Four wide-angle cameras look out through the flat, 3 mm thick tinted window of a patrol robot's mast, each behind a clear dome. Each dome needs a frame on the outside that hides its glued edge and guards it from knocks. From the camera's axis: the dome is 46 mm across and stands 8 mm proud of the window; the lens ends 5 mm behind the window's outer face; two M3 screws with 5.7 mm heads pass through the window 38 mm to the left and right; the window's upper edge is 50 mm above. The frame must not cut into a 140° field of view. It carries no load beyond a cleaning cloth. Yearly need is 400.

The field of view shapes this ring. From the dome's edge the inner face opens as a shallow funnel, rising 3.4 mm over 11.7 mm. Seen from the lens, the funnel's upper edge lies 16° from the window, so it leaves about 148° free, and the two screw heads leave about 144°.

The bore is 46.6 mm, 0.3 mm clear of the dome all round, so the screws never press on it. The outside is 89 mm across, within the window's height. Between funnel and rim lies a flat land 6.5 mm wide at 5 mm height, just enough for the screw heads on their 76 mm spacing.

The land alone doesn't guard the dome from a knock from the front: the dome stands 3 mm further out, so anything flat at that height, such as a box carried past, strikes it first. A rim 9 mm high therefore runs round the land, from 83 to 89 mm across, and stands 1 mm further out than the dome. Seen from the lens, that rim lies 19° from the window, so about 143° stays free, and it ends 5.5 mm below the window's upper edge.

It is printed in PETG, then filled and painted. The back lies on the print bed and every slope faces up, so there are no supports, and the face that meets the window is flat. 400 small rings a year don't pay for a moulding tool.

The model, in CadQuery:

```python
"""Lens bezel. Its back lies on z = 0, the window's outer face; z points outward along the camera's axis, and y runs left and right."""

import math
import cadquery as cq

CLEAR = {3: 3.4, 4: 4.5, 5: 5.5, 6: 6.6, 8: 9}  # clearance holes by thread
BEZEL_D = 89
BEZEL_T = 5
RIM_W, RIM_H = 3, 9  # the rim stands 1 further out than the dome
BEZEL_PITCH = 76
DOME_D = 46


def polar(radius, angle):
    return radius * math.cos(math.radians(angle)), radius * math.sin(math.radians(angle))


def circle_of(diameter, count, first=0):
    return [polar(diameter / 2, first + k * 360 / count) for k in range(count)]


BEZEL_SCREWS = circle_of(BEZEL_PITCH, 2, 90)


def make_lens_bezel():
    bezel = (
        cq.Workplane("XZ")
        .polyline([
            (DOME_D / 2 + 0.3, 0),
            (BEZEL_D / 2, 0),
            (BEZEL_D / 2, RIM_H),
            (BEZEL_D / 2 - RIM_W, RIM_H),
            (BEZEL_D / 2 - RIM_W, BEZEL_T),
            (BEZEL_D / 2 - 9.5, BEZEL_T),
            (DOME_D / 2 + 0.3, 1.6),
        ])
        .close()
        .revolve(360, (0, 0), (0, 1))
    )
    screws = cq.Workplane("XY").pushPoints(BEZEL_SCREWS).circle(CLEAR[3] / 2).extrude(8, both=True)
    return bezel.cut(screws)


result = make_lens_bezel()
```
